The lower end of a linear actuator needs an anchor on the plate that it pushes down to lift a small tracked machine.

- Datum: plate's upper face z = 0, actuator's axis x = y = 0.
- Actuator: a fork with a 10.4 mm slot across x and a 6.2 mm cross hole for an M6 bolt along x, at z = 9. The fork is 22 mm across; its slot reaches up to z = 22.
- Plate: aluminium, 12 mm thick, with its edge at y = 20. It can be drilled, and screws can be put in from below.
- Load: 1,500 N downward, 1,800 N at most. The same 1,800 N pulls upward if the foot underneath sticks.
- The actuator's upper pin lies at right angles to this one, so it aligns itself.
- Sandy, damp; 150 a year.

A tongue in the fork is all that is needed. It is a laser-cut piece of 10 mm aluminium 6061 plate, which leaves 0.4 mm in the slot.

It is 20 mm high, 2 mm below the slot's end, and 30 mm long, so it stays 5 mm inside the plate's edge. The 6.2 mm eye sits at z = 9. There the bolt presses with 1,800/(6 × 10) = 30 MPa, far below what the alloy bears.

Downward force goes straight through the lug's foot into the plate. Only the upward pull loads its fastening: two M5 threads from below, 10 mm to each side of the eye, with 900 N each. That spacing leaves 4.4 mm of metal between thread and eye. The threads are drilled and tapped in a jig, through the full height, and all the holes lie at mid-thickness or square to the plate.

CAD program (FreeCAD, mm):

```python
"""Jack lug, drawn lying flat: x, y and z here are the brief's y, z and x, and the brief's x = 0 is at mid-thickness, z = 5 here."""

import FreeCAD as App
import Part
from FreeCAD import Vector

UP = Vector(0, 0, 1)
FORE = Vector(0, -1, 0)
WALL_T = 10
RING_Z = 27
RING_T = 12
RING_SEAT = 2
LIFT_PLATE_Z = RING_Z + RING_T - RING_SEAT
LIFT_PLATE_T = 12
LIFT_PLATE_TOP = LIFT_PLATE_Z + LIFT_PLATE_T
JACK_TOP = 223
JACK_LENGTH = 165
LUG_HOLES = (-10, 10)


def holes(points, facing, d, depth):
    """Plain holes in a face that looks toward facing; a thread is drawn at its major diameter."""
    return [Part.makeCylinder(d / 2, depth, Vector(*p), facing * -1) for p in points]


lug = Part.makeBox(30, 20, WALL_T, Vector(-15, 0, 0))
lug = lug.makeFillet(2, [e for e in lug.Edges if e.BoundBox.ZLength > WALL_T / 2])
lug = lug.cut(
    holes([(0, JACK_TOP - JACK_LENGTH - LIFT_PLATE_TOP, WALL_T)], UP, 6.2, WALL_T)
    + holes([(x, 0, WALL_T / 2) for x in LUG_HOLES], FORE, 5, 20)
)

result = lug
Part.show(result)
```
